The user reads and sets a hand-held pipette through this panel on its head. It also carries the main circuit board. Positions are (across, up) from the middle of its lower edge; depths count from its bonding face.

- Recess in the head: rounded outline 38.2 wide and 64.2 high, bonded all round. The outside continues the head's crown, about 2 above the bonding face at the ends and 4 at mid height.
- Display behind it, centred at (0, 43): show at least 32 x 12. A clear pane of 35 x 19 x 1, centred at (0, 40.8), is bonded in from behind.
- Charge lamp at (-12.8, 33.2), to shine through under the pane.
- Rubber keypad: oval base 31.6 x 22 x 0.8, centred at (0, 17.3), with four petal-shaped keys. Two are 11.4 wide, starting 0.9 above and below centre and reaching 7.7. Two are 14.6 wide, starting 7.4 to each side and reaching 7.2.
- Board: front face 5.5 behind the bonding face, holes of 2.4 at (±13, 28) and (±8, 55.5).
- Key presses of 3 N; ethanol.
- 3,000 a year.

One moulding can be both face and board carrier, which fixes display, keys and switches to the same datum. I use polycarbonate: it is tough, and takes tapping screws in slender posts.

The front follows the head's crown and the back is flat, so the panel thickens toward the middle. That lengthens cooling, which I accept for a flat bonding face.

From behind, a 1 mm recess takes the pane with 0.15 mm of room each side. The display opening is 33.4 x 13 mm. The pane also seals the 1.6 mm lamp hole. A 0.8 mm deep oval seats the keypad flush, and the key openings are meant to clear the keys by 0.15 mm. At the corners of the two side keys only 0.08 mm is left, less than the keypad's 0.1 mm of play in its seat, so these keys can rub. Their openings must be widened there by 0.07 mm, to an even 0.15 mm, before the mould is made.

Four posts, 4.4 mm across and 5.5 mm long, set the board's distance. Their 1.75 mm holes suit 2 mm screws. A fifth, 2.2 mm post near the top takes the gate, so no gate mark shows on the face.

The model, in CadQuery:

```python
"""Face panel. z points out of the face, and its zero lies 1.5 in front of the bonding face."""

import math
import cadquery as cq

DRAFT = 0.6
PILOT_D = 1.7
BOSS_D = 4.4
LEAN = 35
HANDLE_ROWS = [  # height, half width, front, back, squareness in front and behind
    (-12, 14.6, -17, 18.4, 0.75, 0.65), (0, 15.5, -17.3, 19, 0.75, 0.65), (12, 16.2, -17.5, 19.5, 0.75, 0.65),
    (25, 16.7, -17.7, 19.7, 0.75, 0.65), (38, 16.8, -17.7, 19.6, 0.75, 0.65), (50, 15.9, -17.6, 19.2, 0.75, 0.65),
    (62, 14.4, -17.5, 18.8, 0.75, 0.65), (71, 13.4, -17.5, 18.7, 0.75, 0.65), (79, 13.2, -17.6, 19.3, 0.76, 0.65),
    (85, 14.5, -17.8, 20.8, 0.8, 0.66), (91, 16.5, -18.1, 23.7, 0.85, 0.73), (98, 18.7, -13.8, 28, 0.9, 0.81),
    (107, 20.8, -7, 34.2, 0.93, 0.83), (116, 22.4, -1.8, 40.5, 0.95, 0.82), (125, 23.4, 3.5, 46.6, 0.95, 0.8),
    (134, 23.8, 9.4, 52.1, 0.95, 0.78), (142, 23.7, 15.3, 54.2, 0.95, 0.76), (149, 22.4, 20.9, 52.7, 0.95, 0.72),
    (154.5, 20.2, 25.6, 49.1, 0.95, 0.7), (158, 17, 28.7, 45.2, 0.95, 0.7), (160.4, 12, 30.7, 41, 0.9, 0.7),
    (161.3, 4, 33.8, 37.2, 0.8, 0.7)]
SEAM_KNEE, SEAM_SLOPE = 84, 0.46
FACE = cq.Plane(
    origin=(0, -6.5, 107),
    xDir=(1, 0, 0),
    normal=(0, -math.cos(math.radians(LEAN)), math.sin(math.radians(LEAN))),
)
PANEL_EDGE = [(0, 0), (6, 0.8), (11, 3.8), (15.3, 11), (18, 22), (19, 40), (18.5, 52), (16, 58.5), (10, 62.8), (0, 64)]
PANEL_BACK = -1.5
WINDOW_W, WINDOW_H, WINDOW_V = 33.4, 13, 43
PANE_W = 35
PANE_H = 19
PANE_V = 40.8
PANE_T = 1
SPRUE_V, SPRUE_D = 61.2, 2.2
LAMP_AT, LAMP_D = (-12.8, 33.2), 1.6
KEYS_V = 17.3
KEYPAD_RADII = (15.8, 11)
KEYPAD_T = 0.8
KEY_FORMS = [(90, 0.9, 7.7, 5.7), (270, 0.9, 7.7, 5.7), (180, 7.4, 7.2, 7.3), (0, 7.4, 7.2, 7.3)]  # direction, start, reach, half width
BOARD_FRONT = -7
BOARD_SCREWS = [(-13, 28), (13, 28), (-8, 55.5), (8, 55.5)]


def level(z, x=0, y=0):
    """A workplane that looks up."""
    return cq.Workplane("XY", origin=(x, y, z))


def seam(z):
    """How far back the handle's front and rear halves meet at this height."""
    return max(0, (z - SEAM_KNEE) * SEAM_SLOPE)


def faired(rows):
    """Twice as many rows, on fair curves."""
    fine = [[p + (q - p) * t for p, q in zip(a, b)] for a, b in zip(rows, rows[1:]) for t in (0.25, 0.75)]
    return [rows[0], *([(a + 2 * b + c) / 4 for a, b, c in zip(*three)] for three in zip(fine, fine[1:], fine[2:])), rows[-1]]


def handle_section(z, half, front, back, mid, squareness):
    def quarter(y, full):
        corner = cq.Edge.makeBezier([
            cq.Vector(half, mid, z),
            cq.Vector(half, mid + full * (y - mid), z),
            cq.Vector(full * half, y, z),
            cq.Vector(0, y, z),
        ])
        return [corner.positionAt(i / 5) for i in range(6)]

    right = quarter(back, squareness[1])[::-1] + quarter(front, squareness[0])[1:]
    points = right + [cq.Vector(-v.x, v.y, v.z) for v in right[-2:0:-1]]
    edge = cq.Edge.makeSpline(points, periodic=True, parameters=list(range(len(points) + 1)))
    return cq.Wire.assembleEdges([edge])


def handle_form():
    """The outside of the handle."""
    return cq.Solid.makeLoft([
        handle_section(z, half, front, back, seam(z), squareness)
        for z, half, front, back, *squareness in faired(HANDLE_ROWS)
    ])


def key_outline(plane, turn, start, reach, half, grow=0):
    """A bowed key with a straight inner side and two round corners."""
    a, b, tip = start - grow, half + grow, reach + 2 * grow
    shoulder = 0.9 if turn % 180 else 0.45
    r = 0.5 + grow

    def bow(t):
        """Point and derivative of the cubic Bezier curve of the outer side."""
        s = 1 - t
        x = a + 4 * tip * s * t
        y = b * (t**3 - s**3 + 3 * shoulder * s * t * (t - s))
        dx = 4 * tip * (s - t)
        dy = 3 * b * ((1 - shoulder) * (s**2 + t**2) + 4 * shoulder * s * t)
        return x, y, dx, dy

    # where the corner arc touches the bow
    low, high = 0, 0.5
    for _ in range(60):
        t = (low + high) / 2
        x, y, dx, dy = bow(t)
        if x - r * dy / math.hypot(dx, dy) < a + r:
            low = t
        else:
            high = t

    x, y, dx, dy = bow(t)
    slope = math.hypot(dx, dy)
    centre_y = y + r * dx / slope
    mx, my = dy / slope - 1, -dx / slope
    arc_x = a + r + r * mx / math.hypot(mx, my)
    arc_y = centre_y + r * my / math.hypot(mx, my)
    h = (1 - 2 * t) / 3
    return (
        plane.transformed(rotate=(0, 0, turn))
        .bezier([(x, y), (x + h * dx, y + h * dy), (x + h * dx, -y - h * dy), (x, -y)])
        .threePointArc((arc_x, -arc_y), (a, -centre_y))
        .lineTo(a, centre_y)
        .threePointArc((arc_x, arc_y), (x, y))
        .close()
    )


panel = (
    level(PANEL_BACK)
    .spline(PANEL_EDGE + [(-x, v) for x, v in PANEL_EDGE[-2:0:-1]], periodic=True, makeWire=True)
    .extrude(6)
)
panel = panel.intersect(cq.Workplane(obj=handle_form().moved(cq.Location(FACE).inverse)))

window = cq.Sketch().rect(WINDOW_W, WINDOW_H).vertices().fillet(0.5)
panel = panel.cut(level(PANEL_BACK, y=WINDOW_V).placeSketch(window).extrude(6, taper=-DRAFT))

pane = cq.Sketch().rect(PANE_W + 0.3, PANE_H + 0.3).vertices().fillet(0.6)
panel = panel.cut(level(PANEL_BACK, y=PANE_V).placeSketch(pane).extrude(PANE_T))

panel = panel.cut(level(PANEL_BACK, *LAMP_AT).circle(LAMP_D / 2).extrude(6))

for turn, start, reach, half in KEY_FORMS:
    panel = panel.cut(key_outline(level(PANEL_BACK, y=KEYS_V), turn, start, reach, half, 0.15).extrude(6))

# seat of the keypad
panel = panel.cut(
    level(PANEL_BACK, y=KEYS_V).ellipse(KEYPAD_RADII[0] + 0.1, KEYPAD_RADII[1] + 0.1).extrude(KEYPAD_T)
)

for at in BOARD_SCREWS:
    boss = level(BOARD_FRONT, *at).circle(BOSS_D / 2).extrude(PANEL_BACK - BOARD_FRONT, taper=-DRAFT)
    pilot = level(BOARD_FRONT, *at).circle((PILOT_D + 0.05) / 2).extrude(PANEL_BACK - BOARD_FRONT, taper=DRAFT)
    panel = panel.union(boss).cut(pilot)

panel = panel.union(
    level(BOARD_FRONT, y=SPRUE_V).circle(SPRUE_D / 2).extrude(PANEL_BACK - BOARD_FRONT, taper=-DRAFT)
)  # takes the gate

result = panel
```
